- Keeps a wheelchair's fold latch shut and stops it rattling.
- The latch is a 2.5 mm steel plate hanging from an 8 mm screw. It weighs about 0.085 kg, centred some 41 mm below the screw, and must stay shut under 3 g jolts.
- It opens by swinging 18° rearward. The hand pushes 95 mm below the screw, and the spring may add 10 N at most.
- Datum: screw axis, latch shut, measured square to and along the plate.
- Room on the screw: 12 mm, between the latch's two knuckles.
- Fixed stop pin: 12 mm diameter, 12.7 mm ahead and 22 mm below.
- Latch plate's rear face: 4.2 mm ahead, reachable from 13 mm below the axis.
- Outdoors, no upkeep. 10,000 a year.

A torsion spring fits round the screw that is already there. Jolts of 3 g ask for 0.085 x 29.4 x 41 = 102 N mm.

The wire is 1.6 mm stainless steel 304, so it needs no coating that could wear through. Fitted, it makes 3.7 turns on a 10.8 mm mean diameter, with 1.2 mm of total clearance on the screw. The coil is 8.1 mm long in the 12 mm gap.

Its rate is 190,000 x 1.6⁴ / (64 x 10.8 x 3.7) = 487 N mm per radian. Wound with 30° of preload, it holds the latch with about 255 N mm. At 18° open it gives about 410 N mm, or 4.3 N at the hand.

One straight leg, 26 mm long, lies on the stop pin. The other, 16 mm, lies behind the latch plate and pushes it forward.

The model shows the spring free, as it is to be wound, with its legs 38° apart and a mean diameter of 11.05 mm. Fitted, with the latch shut, the legs stand 68° apart, and those 30° more are the preload; they also tighten the coil to 10.8 mm. A spring wound with its legs at 68° would have no preload and would not hold the latch.

The model, in FreeCAD:

```python
"""Latch spring, drawn free. One leg lies on the front stop pin, the other behind the latch."""

import FreeCAD as App
import Part
from FreeCAD import Vector
from math import asin, atan2, cos, degrees, radians, sin


def toward(angle):
    return Vector(cos(radians(angle)), sin(radians(angle)), 0)


def polar(start, length, angle):
    return start + toward(angle) * length


def heading(point):
    return degrees(atan2(point.y, point.x))


SHEET = 2.5
PIVOT_HOLE = 8.4
STOP_PIN = 12
LATCH_STOP_V = -22
KNUCKLE_R = (PIVOT_HOLE + SHEET) / 2
LATCH_STOP = Vector(-(SHEET + STOP_PIN) / 2 - KNUCKLE_R, LATCH_STOP_V, 0)  # from the pivot, in the latch's frame
SPRING_WIRE = 1.6
SPRING_R = 5.4  # fitted
SPRING_PITCH = 1.8
SPRING_TURNS = 3
SPRING_SEAT = 13
SPRING_RESTS = [(LATCH_STOP, (STOP_PIN + SPRING_WIRE) / 2),
                (Vector(SHEET / 2 - KNUCKLE_R, -SPRING_SEAT, 0), SPRING_WIRE / 2)]
SPRING_IN, SPRING_OUT = (heading(p) + s * degrees(asin((SPRING_R + r) / p.Length))
                         for s, (p, r) in zip((-1, 1), SPRING_RESTS))
SPRING_LEGS, SPRING_WIND = (26, 16), (SPRING_OUT - SPRING_IN - 180) % 360 + 360 * SPRING_TURNS
SPRING_PRELOAD = 30  # fitting winds the spring on by this angle
FREE_WIND = SPRING_WIND - SPRING_PRELOAD
FREE_R = SPRING_R * SPRING_WIND / FREE_WIND  # the coil tightens to SPRING_R when fitted


def latch_wire():
    height = SPRING_PITCH * FREE_WIND / 360
    helix = Part.makeHelix(SPRING_PITCH, height, FREE_R)
    helix.translate(Vector(0, 0, -height / 2))
    helix.rotate(Vector(0, 0, 0), Vector(0, 0, 1), SPRING_IN + 90)
    coil = helix.Edges[0]
    start, end = (v.Point for v in coil.Vertexes)
    return Part.Wire([
        Part.LineSegment(polar(start, SPRING_LEGS[0], SPRING_IN), start).toShape(),
        coil,
        Part.LineSegment(end, polar(end, SPRING_LEGS[1], SPRING_OUT - SPRING_PRELOAD)).toShape(),
    ])


path = latch_wire()
tip = path.Edges[0].Vertexes[0].Point

profile = Part.Wire([Part.Circle(tip, toward(SPRING_IN + 180), SPRING_WIRE / 2).toShape()])
result = path.makePipeShell([profile], True, False)
Part.show(result)
```
